Two forged yokes of S355 steel need a link between them to make one drive shaft, which turns at 2,400 rpm.

- Each yoke has a spigot 30.025 to 30.050 mm across and 12 mm long, behind a flat shoulder 39.4 mm across.
- The two shoulders face each other 108 mm apart, on one axis.
- Both yokes are pressed in and then welded all round; the spigots must hold them straight until then.
- Torque: 60 N m steady, with peaks of 135 N m, at a factor of at least 1.5 against yield.
- The link should be light, as the whole shaft hangs on the engine's and pump's bearings.
- 10,000 a year.

Stock drawn tube in S355, 35 × 3 mm, needs only sawing and a turning cut at each end, and welds readily to the yokes. It weighs about 0.24 kg; a solid bar with the same seats would weigh 0.67 kg.

The stock bore is 29 mm, so boring the seats to 30 mm H7 takes 0.5 mm a side and makes both true to one axis. Each seat is 13 mm deep, 1 mm more than the spigot, so the yoke stops on its shoulder.

A 0.5 mm chamfer inside leads the spigot in, and a 1.5 mm bevel outside takes the weld. Between them a 0.5 mm land meets the shoulder and sets the length. The weld is the weakest ring: 135,000 / (2π × 16.75² × 1.5) = 51 MPa in shear, about a quarter of the steel's shear yield.

The model, in CadQuery:

```python
"""Tube."""

import cadquery as cq

CENTRES = 210  # between the two joints
TUBE_D, TUBE_END = 35, 51
TUBE_WALL = 3
SPIGOT_D = 30
SPIGOT_L = 12
SEAT_EDGE = 0.5
WELD_BEVEL = 1.5  # the weld fills it
TUBE_L = CENTRES - 2 * TUBE_END

tube = (
    cq.Workplane("XY")
    .circle(TUBE_D / 2)
    .circle(TUBE_D / 2 - TUBE_WALL)
    .extrude(TUBE_L / 2, both=True)
)
for end in (">Z", "<Z"):
    tube = tube.faces(end).workplane().hole(SPIGOT_D, SPIGOT_L + 1)

tube = (
    tube.faces("<Z or >Z")
    .edges(cq.selectors.RadiusNthSelector(0))
    .chamfer(SEAT_EDGE)
    .faces("<Z or >Z")
    .edges(cq.selectors.RadiusNthSelector(-1))
    .chamfer(WELD_BEVEL)
)

result = tube
```
